- Upper half of a toy robot's right forearm. It clamps the elbow and the pincer's fixed finger.
- Datum: elbow axis; x forward along the forearm, y toward the robot's middle, z up. Closes on z = 0.
- Upper arm: an eye 13 mm across with an 8.2 mm hole, z ±2.2, on a bar 9 mm wide. The bar swings from 66 to 94° off +x, toward +y.
- Lower half: its elbow post ends at z 1.8, its wrist tube (x 23) at z 0. Through both come 2.6 mm tapping screws, with tips at z 10.2 and 8.4. It carries the eye at z -2.2, and the finger's tongue on a rib at z -4.
- Finger: a tongue, z ±4, 12 wide up to z 0.5 and 11.4 above, runs forward from x 17 and leaves at x 40. It has an 8.6 mm hole at x 23.
- The elbow is set by hand and must stay put.
- Load: 8 N sideways at the claw's tip, x 105.
- Quantity: 60,000 a year.

Friction must hold the elbow, so this half presses on the eye. A ring inside it lands on the eye at z 2.2, while the lower half's post stops 0.4 mm short of the screw boss. Tightening the screw therefore squeezes the eye before the post can meet the boss.

At the wrist, a 1.2 mm cross rib reaches down to z 4, onto the tongue, and the second screw clamps the tongue between this rib and the lower half's. The boss there ends at z 0.4, which leaves the same 0.4 mm gap as at the elbow. A boss that ended at z 0 would land on the lower half's tube: the screw would pull boss against tube, and a tongue thinner than 8 mm would stay loose. The rims of the halves also meet at z 0, so to grip a thinner tongue the screw bends the halves inward between their rims; the gap leaves room for that.

Sideways, the claw's 8 N becomes 8 x 82 / 16 = 41 N at the front opening. That opening is 12.3 mm wide in both halves. It leaves the tongue 0.15 mm a side in the lower half, but 0.45 mm above z 0.5, so the lower half keeps the tongue from rocking and takes this load first.

Both bosses have 2.25 mm pilot holes, deeper than the screws reach. A fan-shaped notch lets the bar swing.

It is moulded in ABS, which takes tapping screws well, with a 1.5 mm wall. Everything inside points along z, so the mould opens straight. Raised panels, panel lines and a grooved cuff shape the outside.

CAD program (build123d, mm):

```python
"""Right forearm cover. Its wrist boss is 0.4 short, so that the screw squeezes the finger's tongue."""

import functools
import math
from build123d import *

FULL = 99                       # a blend that takes up half of each side
LIMB_WALL = 1.5
PILOT = 2.25
BOSS = 5.4
BAR_THICK = 4.4
BAR_W = 9
ELBOW_POST = 8
WRIST = 23
FOREARM, CUFF, ELBOW_RANGE = [(-17.5, 12.5, 13.3), (8, 12, 12.3), (27, 10.4, 10.3)], (40, 1.3), (66, 94)      # x, half width, half height; end, how far proud
FINGER_HALF = 4


def polar(r, degrees, about=(0, 0)):
    return about[0] + r * math.cos(math.radians(degrees)), about[1] + r * math.sin(math.radians(degrees))


def inset(outline, d):
    """The outline with every side moved inward by d."""
    points = [Vector(*p) for p in outline]
    turn = math.copysign(1, sum(a.cross(b).Z for a, b in zip(points, points[1:] + points[:1])))
    normals = [Vector(0, 0, turn).cross(b - a).normalized() for a, b in zip(points, points[1:] + points[:1])]
    moved = [p + (normals[i - 1] + normals[i]) * (d / (1 + normals[i - 1].dot(normals[i]))) for i, p in enumerate(points)]
    return [(p.X, p.Y) for p in moved]


def rounded(outline, r=0.0, z=0.0):
    """A closed wire through the outline; r is the radius of all corners, or of each."""
    points, runs = [Vector(*p, z) for p in outline], []
    for i, p in enumerate(points):
        radius, a, b = r[i] if isinstance(r, (tuple, list)) else r, points[i - 1] - p, points[(i + 1) % len(points)] - p
        half = math.radians(a.get_angle(b)) / 2
        leg = min(radius / math.tan(half), 0.45 * a.length, 0.45 * b.length)
        middle = (a.normalized() + b.normalized()).normalized() * (leg * (1 - math.sin(half)) / math.cos(half)) if radius else None
        runs.append((p + a.normalized() * leg, p + middle, p + b.normalized() * leg) if radius else (p,))
    edges = []
    for run, after in zip(runs, runs[1:] + runs[:1]):
        edges += [Edge.make_three_point_arc(*run)] if len(run) > 1 else []
        edges.append(Edge.make_line(run[-1], after[0]))
    return Wire(edges)


def prism(outline, z0, z1, r=0.0, draft=1.0):
    """A drafted extrusion: the outline lies at its root z0 and shrinks toward z1."""
    if not draft:
        return Solid.extrude(Face(rounded(outline, r, z0)), (0, 0, z1 - z0))
    return Solid.make_loft([rounded(outline, r, z0), rounded(inset(outline, abs(z1 - z0) * math.tan(math.radians(draft))), r, z1)], True)


def slab(outline, z0, mid, z1, r=0.0, draft=1.0):
    """An extrusion that is drafted both ways from its parting at mid."""
    return Solid.make_loft([rounded(inset(outline, abs(z - mid) * math.tan(math.radians(draft))), r, z) for z in (z0, mid, z1)], True)


def oblong(x0, x1, y0, y1):
    return [(x0, y0), (x1, y0), (x1, y1), (x0, y1)]


def block(x0, x1, y0, y1, z0, z1, r=0.0, draft=1.0):
    return prism(oblong(x0, x1, y0, y1), z0, z1, r, draft)


def brick(x0, x1, y0, y1, z0, z1):
    return block(x0, x1, y0, y1, z0, z1, draft=0)


def rib(x0, x1, y0, y1, z0, z1, draft=0.6):
    """A drafted wall that has these sizes at its free end z1."""
    return prism(oblong(x0, x1, y0, y1), z1, z0, draft=-draft)


def post(x, y, z0, z1, d, draft=1.0):
    """A boss, or a core pin, of diameter d at its free end z1."""
    at, long = Plane((x, y, z0), x_dir=(0.6, 0.8, 0), z_dir=(0, 0, z1 - z0)), abs(z1 - z0)
    return Solid.make_cone(d / 2 + long * math.tan(math.radians(draft)), d / 2, long, at) if draft else Solid.make_cylinder(d / 2, long, at)


def bore(x, y, z0, z1, d, draft=1.0):
    """A cored hole of diameter d at its mouth z0."""
    return post(x, y, z0, z1, d - 2 * abs(z1 - z0) * math.tan(math.radians(draft)), draft)


def pin(x, y, z0, z1, d, lead=0.0):
    """A cylinder, with a lead-in chamfer at its end z1."""
    if not lead:
        return post(x, y, z0, z1, d, 0)
    long = abs(z1 - z0)
    return Plane((x, y, z0), x_dir=(0, 0, z1 - z0), z_dir=(0.6, 0.8, 0)) * turned([(0, 0), (0, d / 2), (long - lead, d / 2), (long, d / 2 - lead), (long, 0)])


def turned(profile, r=0.0):
    """A profile (x, radius) revolved about X."""
    radii = [r if p[1] else 0 for p in profile] if not isinstance(r, (tuple, list)) else r
    return Solid.revolve(Plane((0, 0, 0), x_dir=(1, 0, 0), z_dir=(0, 0.8, 0.6)) * Face(rounded(profile, radii)), 360, Axis.X)


def half(side, z=0.0):
    return brick(-150, 150, -150, 150, z, z + side * 150)


def one(shape):
    """The result of a boolean as one shape."""
    return Compound(shape) if isinstance(shape, list) else shape


def less(shape, *tools):
    return one(shape.cut(*tools))


def common(a, b):
    return one(a.intersect(b))


def spans(points, blend, closed):
    """Control points of the straight runs and the rounded corners of a polygon."""
    n, out = len(points), []
    leg = lambda i, j: points[i] + (points[j] - points[i]) * (0.5 if blend[i] == FULL else min(blend[i] / (points[j] - points[i]).length, 0.45))
    for i in range(n):
        j = (i + 1) % n
        if blend[i]:
            out.append([leg(i, i - 1), points[i], leg(i, j)])
        if (closed or j) and not blend[i] == blend[j] == FULL:
            out.append([leg(i, j), leg(j, i)])
    return out


def patches(strips, blend):
    """A solid of smooth faces through strips of two or three rings, closed flat at both ends."""
    strips = [[spans(ring, blend, True) for ring in strip] for strip in strips]
    faces = [Face.make_bezier_surface(list(net)) for strip in strips for net in zip(*strip)]
    caps = [Face(Wire([Edge.make_bezier(*s) for s in ring])) for ring in (strips[0][0], strips[-1][-1])]
    return Solid(Shell(faces + caps))


def sculpt(rings, blend, flow):
    """A smooth loft inside a cage of rings; blend rounds each ring's corners, flow rounds the loft at each ring."""
    columns = [spans(column, flow, False) for column in zip(*rings)]
    return patches([list(zip(*strip)) for strip in zip(*columns)], blend)


def shrink(rings, d):
    """A cage along X with its surface moved inward by d."""
    out = []
    for k, ring in enumerate(rings):
        end, moved = (k == 0) - (k == len(rings) - 1), []
        for i, p in enumerate(ring):
            runs = [(b[i] - a[i]).normalized() for a, b in zip(rings[max(k - 1, 0):k + 1], rings[max(k, 1):k + 2])]
            way = sum(runs, Vector()) / len(runs)
            a, b = (way.cross(q).normalized() for q in (p - ring[i - 1], ring[(i + 1) % len(ring)] - p))
            moved.append(p + (Vector(end * d, 0, 0) if end else (a + b) * (d / (1 + a.dot(b)) / way.length)))
        out.append(moved)
    return out


def ring(x, corners):
    """A cross-section from its corners (y, z) on the side of +y, listed from below."""
    return [Vector(x, y, z) for y, z in corners] + [Vector(x, -y, z) for y, z in reversed(corners)]


def frame(outline, z0, z1, r=0.0, wide=0.6):
    """A panel line round an outline."""
    inner = [max(each - wide, 0) for each in (r if isinstance(r, tuple) else [r] * len(outline))]
    return less(prism(outline, z0, z1, r, 0), prism(inset(outline, wide), z0, z1, inner, 0))


def hoop(x, y, z0, z1, d, wide=0.6):
    return less(pin(x, y, z0, z1, d), pin(x, y, z0, z1, d - 2 * wide))


@functools.cache
def forearm_skin(depth=0.0):
    """x forward from the elbow, y toward the robot's middle on the right arm; the cuff has two grooves."""
    (rear, w0, h0), middle, (c0, w, h), (c1, proud) = *FOREARM, CUFF
    grooves = [] if depth else [row for x in (c0 + 4.5, c0 + 8.5) for row in ((x - 0.8, proud), (x, proud - 0.55), (x + 0.8, proud))]
    rows = [(rear + 0.7, w0, h0), middle, (c0, w, h), *((x, w + d, h + d) for x, d in [(c0 + (2 if depth else 0.8), proud), *grooves, (c1 - 0.5, proud)])]
    section = lambda x, wide, high: ring(x, [(wide - 0.6, -high), (wide, 0), (wide - 0.6, high)])
    end = lambda x: ring(x, [(4, -1.2), (5, 0), (4, 1.2)])
    rings = [end(rear), *(section(*row) for row in rows), end(c1)]
    flow = (0, 7 - depth, 6, *[0] * (len(rows) - 3), 1.5, 0)
    return sculpt(shrink(rings, depth) if depth else rings, (4.5 - depth, 1, 4.5 - depth, 4.5 - depth, 1, 4.5 - depth), flow)


def forearm_ring():
    return less(brick(12.7, 13.3, -20, 20, -20, 20), forearm_skin(0.3))


def forearm_pads():
    """Raised panels on the outer side."""
    return [common(slab(oblong(x0, x1, -16, -8), z0, 0, z1), forearm_skin(-0.3)) for x0, x1, z0, z1 in ((-8, 8, -8, 7), (14.5, 19, -3, 5.5))]


def forearm_notches():
    """Where the upper arm's bar swings, and where the finger's tongue comes in."""
    (a, b), w, t = ELBOW_RANGE, BAR_W / 2 + 0.05, BAR_THICK / 2 + 0.15
    fan = [polar(7.5, a, polar(w, a - 90)), polar(22, a, polar(w, a - 90)), polar(22, b, polar(w, b + 90)), polar(7.5, b, polar(w, b + 90))]
    return [prism(fan, -t, t, 0, 0), slab(oblong(CUFF[0] - 4, CUFF[0] + 2, -6.15, 6.15), -FINGER_HALF - 0.05, 0, FINGER_HALF + 0.05)]


def wrist_rib(side):
    """A rib across the wrist's boss in the half on that side; the screw clamps the finger's tongue between the two"""
    return rib(WRIST - 0.6, WRIST + 0.6, -15, 15, side * 15, side * FINGER_HALF)


eye = BAR_THICK / 2
inside = [less(post(0, 0, 15, eye, ELBOW_POST + 4.4), post(0, 0, 0, 16, ELBOW_POST + 1.4)), post(0, 0, 15, eye, BOSS), post(WRIST, 0, 15, 0.4, BOSS), wrist_rib(1)]
lines = [hoop(-7, 0, 5, 20, 7.4), *[frame(oblong(-2, 11.5, s * 3.6, s * 7.4), 5, 20, 1.8) for s in (1, -1)], *[pin(0.2, s * 5.5, 5, 20, 1.5) for s in (1, -1)]]
with BuildPart() as cover:
    add(forearm_skin())
    add(forearm_ring(), mode=Mode.SUBTRACT)
    add([less(line, forearm_skin(0.35)) for line in lines], mode=Mode.SUBTRACT)
    add(forearm_pads() + [common(block(6, 20, -2.2, 2.2, 5, 20, 0.5, 0), forearm_skin(-0.5))])
    add(less(forearm_skin(LIMB_WALL), *inside), mode=Mode.SUBTRACT)
    add(half(-1), mode=Mode.SUBTRACT)
    add(forearm_notches() + [bore(x, 0, -0.5, z, PILOT) for x, z in ((0, 11), (WRIST, 9))], mode=Mode.SUBTRACT)

result = cover.part
```
